Job: turn the sprocket shaft that moves a welding carriage along its rail. Peak torque on the shaft is 9.5 N m at 10 rpm, in both directions, with occasional grease and some grinding dust.

Positions along the shaft count from the rail's middle. The sprocket's side face is at 5 mm. A bearing shim begins at 17 mm, and your part must fill the space between, so that the stack cannot shift. The shaft is 11.98 mm with a 4 mm parallel key whose top stands 7.5 mm from the axis.

The driving pinion has 23 teeth, module 1.5, 20 degrees, and lies from 7 to 17 mm. Its axis is 36 mm from yours. The steel rail passes 23.7 mm from your axis, and nothing may touch it.

Quantity: 300 a year.

The centre distance sets the tooth count: 2 × 36 / 1.5 = 48 teeth in all, so this gear has 25. Its tip radius is 20.25 mm, which clears the rail by 3.4 mm.

The teeth are 10 mm wide, matching the pinion. A 22 mm hub, 2 mm long, fills the gap to the sprocket and leaves 3.2 mm of metal over the keyway.

At 9.5 N m the tooth force is 9,500 / 18.75 = 507 N. With a form factor of 0.34, root stress is 507 / (10 × 1.5 × 0.34) = 99 MPa. That is modest for 42CrMo4, which I choose for wear in dust. The blank is turned, the keyway broached and the teeth hobbed, then the part is blackened.

The bore is 12 mm. The keyway is 4.06 mm wide and reaches 7.8 mm from the axis, 0.3 mm above the key. The teeth are thinned by 0.1 mm for backlash.

CAD program (CadQuery, mm):

```python
"""Drive gear. z = 0 is the teeth's face 7 mm from the rail's middle; the hub runs from it toward -z, to the sprocket."""

from math import acos, cos, degrees, pi, radians, sin, tan
import cadquery as cq

backlash = 0.1
keyway_w = 4.06
key_top = 7.8
module = 1.5
gear_teeth = 25
gear_y = 7
gear_w = 10
sprocket_w = 10


def polar(r, angle):
    return r * cos(radians(angle)), r * sin(radians(angle))


def gear_outline(m, teeth, play=backlash):
    """Involute teeth of 20 degrees, with a tooth on +x."""
    pitch, thickness = m * teeth / 2, m * pi / 2 - play
    base, tip, root = pitch * cos(radians(20)), pitch + m, pitch - 1.25 * m
    involute = lambda r: degrees(tan(acos(base / r)) - acos(base / r))
    half = lambda r: degrees(thickness / (2 * pitch)) + involute(pitch) - involute(r)
    start = max(base, root + 0.35 * m)
    flank = [(r, half(r)) for r in (start + (tip - start) * k / 4 for k in range(5))]
    foot = flank[0][1] + degrees(0.12 * m / root)
    outline = cq.Workplane("XY").moveTo(*polar(root, foot - 360 / teeth))
    for a in (k * 360 / teeth for k in range(teeth)):
        rising = [polar(r, a - h) for r, h in flank]
        falling = [polar(r, a + h) for r, h in reversed(flank)]
        outline = (
            outline.lineTo(*polar(root, a - foot))
            .lineTo(*rising[0])
            .spline(rising[1:], includeCurrent=True)
            .lineTo(*falling[0])
            .spline(falling[1:], includeCurrent=True)
            .lineTo(*polar(root, a + foot))
        )
    return outline.close()


gear_hub, gear_hub_d = gear_y - sprocket_w / 2, 22

hub = cq.Workplane("XY").circle(gear_hub_d / 2).extrude(-gear_hub)
bore = cq.Workplane("XY", origin=(0, 0, -gear_hub)).circle(12 / 2).extrude(gear_w + gear_hub)
keyway = cq.Workplane("XY", origin=(0, 0, -gear_hub)).box(
    key_top, keyway_w, gear_w + gear_hub, centered=(False, True, False)
)

result = gear_outline(module, gear_teeth).extrude(gear_w).union(hub).cut(bore).cut(keyway)
```
